- This piece fixes the motor that drives a 3D printer's sliding bed, and the bed's home switch, to the rear frame member.
- Datum: middle of the motor's pulley; x right, y back, z up.
- Rear member: 30 x 30 mm slotted profile along x, front face at y = 30, from z = -22 to 8; M5 slot nuts at z = -7.
- Motor: axis along x, face at x = 16.5, body to the right; 42.3 mm square, M3 on a 31 mm square, pilot 22 x 2 mm.
- Belt: leaves forward at x = 0 and pulls with up to 100 N.
- Switch: 20 x 10 x 6.4 mm, two 2.2 mm thread-forming screws 9.5 mm apart, one above the other, about y = 2.6, z = 11.5. Its left face is at x = -14.4 and its plunger points forward.
- The bed's carriage passes at z = 23. Its belt clamp, from x = -17 to 3, comes back to y = -11.
- 100 needed yearly.

Everything here hangs off one flat face on the rear member, so that face is the back of the print and lies on the printer's bed. ABS suits a part bolted to a warm motor.

An 8 mm plate stands forward from the back and carries the motor by four M3 screws. Its pilot opening is 22.4 mm and ends in a 45 degree gable, so it prints without support.

Two M5 screws sit at x = -4 and x = 31, one on each side of the belt's line. The belt pulls 7 mm above them and tips the mount about its lower edge: 100 x 21 / 14 = 150 N in the screws together, which is little for M5. Each head has 5 mm of plastic under it and lies in a 3 mm recess. The motor covers the right one and stands only 0.85 mm off the wall, so both are button heads, 2.75 mm high, and go in before the motor.

A 7 mm arm on the left carries the switch. Holes through arm and plate let a driver reach the motor's and the switch's screws. The switch goes on first, because the motor then covers the way to its screws. The top ends at z = 21.15, under the carriage.

The part in build123d (millimetres):

```python
"""Y motor mount. About the pulley's middle; its back lies on the rear member."""

import math
from build123d import *

PROFILE = 30
HALF = PROFILE / 2
M3_CLEAR = 3.4
M5_CLEAR = 5.5
M5_SINK = 10
PILOT_22 = 1.75
LEAD_IN = 0.5
BUSH_L = 24
MOTOR_S = 42.3
MOTOR_PITCH = 31
MOTOR_SEAT = 22.4
MOTOR_HOLES = [(a * MOTOR_PITCH / 2, b * MOTOR_PITCH / 2) for a in (-1, 1) for b in (-1, 1)]
SWITCH_PITCH = 9.5
SWITCH_FREE = 8.9
SWITCH_PRESSED = 0.8
STRIKER = 5.5  # each switch is worked by the head of a bolt, which is set and locked by a nut
FOOT_H = 14
PAD_T = 6
SIDE_L = 300
BED_Y = -18
BASE_LOW = FOOT_H + PAD_T
BASE_Z, BASE_TOP = BASE_LOW + HALF, BASE_LOW + PROFILE
REAR_Y = BED_Y + SIDE_L / 2 + HALF
GRIP, WALL_T = 5, 8  # under an M5 head in a printed bracket; that bracket's wall
Y_BUSH_Y = 32
Y_STROKE = SIDE_L / 2 - Y_BUSH_Y - BUSH_L / 2
Y_BELT_Z, Y_MOTOR_X = 42, 16.5
Y_MOTOR_Y = 102
CLAMP_Y = -10
CLAMP_L = 26
Y_SWITCH = (-14.4, BED_Y + CLAMP_Y + CLAMP_L / 2 + STRIKER + Y_STROKE + SWITCH_FREE - SWITCH_PRESSED, 53.5)
Y_MOUNT_SCREWS = (-4, 31)
CUT = Mode.SUBTRACT
LOW = (Align.CENTER, Align.CENTER, Align.MIN)
RIGHT, LEFT, BACK, FRONT, UP, DOWN = (Vector(v) for v in ((1, 0, 0), (-1, 0, 0), (0, 1, 0), (0, -1, 0), (0, 0, 1), (0, 0, -1)))


def block(x, y, z, mode=Mode.ADD):
    """A box between two values on each axis."""
    with Locations(Vector(*[sum(span) / 2 for span in (x, y, z)])):
        Box(*[abs(b - a) for a, b in (x, y, z)], mode=mode)


def boss(d, at, way, length, mode=Mode.ADD):
    with Locations(Plane(at, z_dir=way)):
        Cylinder(d / 2, length, align=LOW, mode=mode)


def hole(d, at, way, depth, lead=0):
    """A hole from its mouth inward, with a lead-in chamfer if asked."""
    boss(d, at, way, depth, CUT)
    if lead:
        with Locations(Plane(at, z_dir=way)):
            Cone(d / 2 + lead, d / 2, lead, align=LOW, mode=CUT)


def sunk_hole(d, head, sunk, at, way, depth):
    hole(d, at, way, depth)
    hole(head, at, way, sunk)


def prism(axis, outline, span, mode=Mode.ADD):
    """An outline in the two other coordinates, extruded along an axis between two values."""
    k = "xyz".index(axis)
    face = Face(Wire.make_polygon([(*p[:k], span[0], *p[k:]) for p in outline]))
    extrude(face, amount=abs(span[1] - span[0]), dir=[(i == k) * math.copysign(1, span[1] - span[0]) for i in range(3)], mode=mode)


def about(half, middle=0):
    return middle - half, middle + half


back, h = REAR_Y - HALF - Y_MOTOR_Y, MOTOR_S / 2
sx, sy, sz = Y_SWITCH[0], Y_SWITCH[1] - Y_MOTOR_Y, Y_SWITCH[2] - Y_BELT_Z
with BuildPart() as mount:
    block((sx - 7, Y_MOTOR_X), (back - WALL_T, back), about(h))
    block((Y_MOTOR_X, Y_MOUNT_SCREWS[1] + 9), (back - WALL_T, back), (-h, BASE_TOP - Y_BELT_Z))
    prism("x", [(back, -h), (back, h), (3 - h, h), (-h, h - 3), (-h, 3 - h), (3 - h, -h)], (Y_MOTOR_X - WALL_T, Y_MOTOR_X))
    prism("x", [(back, -10), (back, h), (sy - 4, h), (sy - 4, 2), (back - WALL_T - 5, -10)], (sx - 7, sx))  # carries the switch
    block((sx, Y_MOTOR_X - WALL_T), (back - WALL_T, back), (BASE_TOP + 4 - Y_BELT_Z, h), CUT)  # open above the member
    hole(MOTOR_SEAT, (Y_MOTOR_X, 0, 0), LEFT, WALL_T, LEAD_IN)
    eave = MOTOR_SEAT / 2 * math.sqrt(0.5)  # a gable lets the seat print without support
    prism("x", [(0, 0), (-eave, eave), (-2 * eave, 0), (-eave, -eave)], (Y_MOTOR_X - WALL_T, Y_MOTOR_X), CUT)
    for y, z in MOTOR_HOLES:
        hole(M3_CLEAR, (Y_MOTOR_X, y, z), LEFT, WALL_T)
    hole(7, (sx, MOTOR_PITCH / 2, MOTOR_PITCH / 2), LEFT, 7)  # way for a screw and its driver
    hole(5.5, (Y_MOTOR_X, sy, sz + SWITCH_PITCH / 2), LEFT, WALL_T)  # way for the switch's driver
    for a in (-1, 1):
        hole(PILOT_22, (sx, sy, sz + a * SWITCH_PITCH / 2), LEFT, 7)
    for x in Y_MOUNT_SCREWS:
        sunk_hole(M5_CLEAR, M5_SINK, WALL_T - GRIP, (x, back - WALL_T, BASE_Z - Y_BELT_Z), BACK, WALL_T)

result = mount.part
```
